Live solder joints at the rear of a servo motor's winding lie close to the earthed housing. Design the barrier between them. z runs rearward from the stator stack's end, angles are about the shaft axis.

- Inside: an end insulator 57 across, up to z 2.5; a circuit ring 56.6 across, up to 11.1; pins up to 12.
- Outside: the housing bore, 59.94; a metal ring from radius 28 outward at z 14.
- Middle: the rear bearing, 32 across, must pass.
- Rear wall: aluminium, z 18.5 to 22.5. It has a curved window 5.2 wide at radius 24, from 67 to 113°, and a 5.6 hole at radius 23.6, 30°. Both narrow toward the rear, to 4.5 and 4.9.
- Leads through it: three of 1.6 mm at radius 24, at 70, 86 and 110°; one of 2.2 mm, from the temperature sensor on a coil, through the hole. They must not touch the wall.

720 V, above 110 °C, resin-soaked. 20,000 a year.

A thin, closed shell with tubes is a moulding, and PPS with 40% glass stands the heat and the resin.

The shell is 59.6 mm outside, which leaves 0.17 mm to the housing. Its mouth slips over the 57 mm insulator with 0.12 mm a side, so that centres it. The wall comes out at 1.1 to 1.2 mm. The top lies at 13.5 mm, 0.5 short of the metal ring, and its inner face is 0.3 mm above the pins. A 36 mm opening lets the bearing through.

Four tubes, 9.5 mm long, end at z 23, just past the rear wall, so each lead crosses the metal inside plastic. They have 1 mm walls and taper for release. The power tubes narrow from 2.1 to about 1.9 mm, enough for a 1.6 mm lead.

The model, in CadQuery:

```python
"""Winding cap. Lies between the live ring and pins and the housing; z from the stack's end."""

from math import cos, radians, sin, tan
import cadquery as cq

SLOTS = 9
SLOT_PITCH = 360 / SLOTS
TEETH = [90 + k * SLOT_PITCH for k in range(SLOTS)]
INSULATOR_D = 57
LEAD_PAD_R, LEAD_PAD_ANGLES = 24, (70, 86, 110)
SENSOR_COIL = 7  # the sensor lies on this coil's rear end, and its tail rises over the next slot
SENSOR_R, SENSOR_ANGLE = 23.6, TEETH[SENSOR_COIL] + SLOT_PITCH / 2
WINDING_CAP_D, WINDING_CAP_BORE, WINDING_CAP_H, WINDING_CAP_T = 59.6, 36, 13.5, 1.2
GUIDE_L, GUIDE_WALL, LEAD_GUIDE, SENSOR_GUIDE = 9.5, 1, 2, 2.5  # the cap's tubes take each lead through the rear shield's wall


def polar(r, angle):
    return r * cos(radians(angle)), r * sin(radians(angle))


def round_body(corners):
    """A round piece from its half section (r, z)."""
    return cq.Workplane("XZ").polyline(corners).close().revolve(360, (0, 0, 0), (0, 1, 0))


def core_pin(d, z0, z1, draft=2):
    """A die's pin, d across at its root z0."""
    return round_body([(0, z0), (d / 2, z0), (d / 2 - abs(z1 - z0) * tan(radians(draft)), z1), (0, z1)])


def lead_guides():
    """Place and bore of each tube of the winding cap."""
    return [*[(polar(LEAD_PAD_R, angle), LEAD_GUIDE) for angle in LEAD_PAD_ANGLES], (polar(SENSOR_R, SENSOR_ANGLE), SENSOR_GUIDE)]


def winding_cap_room():
    mouth, under = INSULATOR_D / 2 + 0.12, WINDING_CAP_H - WINDING_CAP_T
    room = round_body([(0, 0), (mouth, 0), (mouth - 0.12, under), (WINDING_CAP_BORE / 2, under), (WINDING_CAP_BORE / 2 - 0.1, WINDING_CAP_H), (0, WINDING_CAP_H)])
    # the second widest circle is the rim under the cap's top
    room = room.edges("%CIRCLE").edges(cq.selectors.RadiusNthSelector(-2)).fillet(0.4)
    for (x, y), bore in lead_guides():
        room = room.union(core_pin(bore + 0.1, under, WINDING_CAP_H + GUIDE_L, 0.6).translate((x, y, 0)))
    return room


cap = (
    round_body([(0, 0), (WINDING_CAP_D / 2, 0), (WINDING_CAP_D / 2 - 0.18, WINDING_CAP_H), (0, WINDING_CAP_H)])
    .faces(">Z")
    .edges()
    .fillet(1.2)
)
for (x, y), bore in lead_guides():
    cap = cap.union(core_pin(bore + 2 * GUIDE_WALL, WINDING_CAP_H, WINDING_CAP_H + GUIDE_L, 0.6).translate((x, y, 0)))

result = cap.cut(winding_cap_room())
```
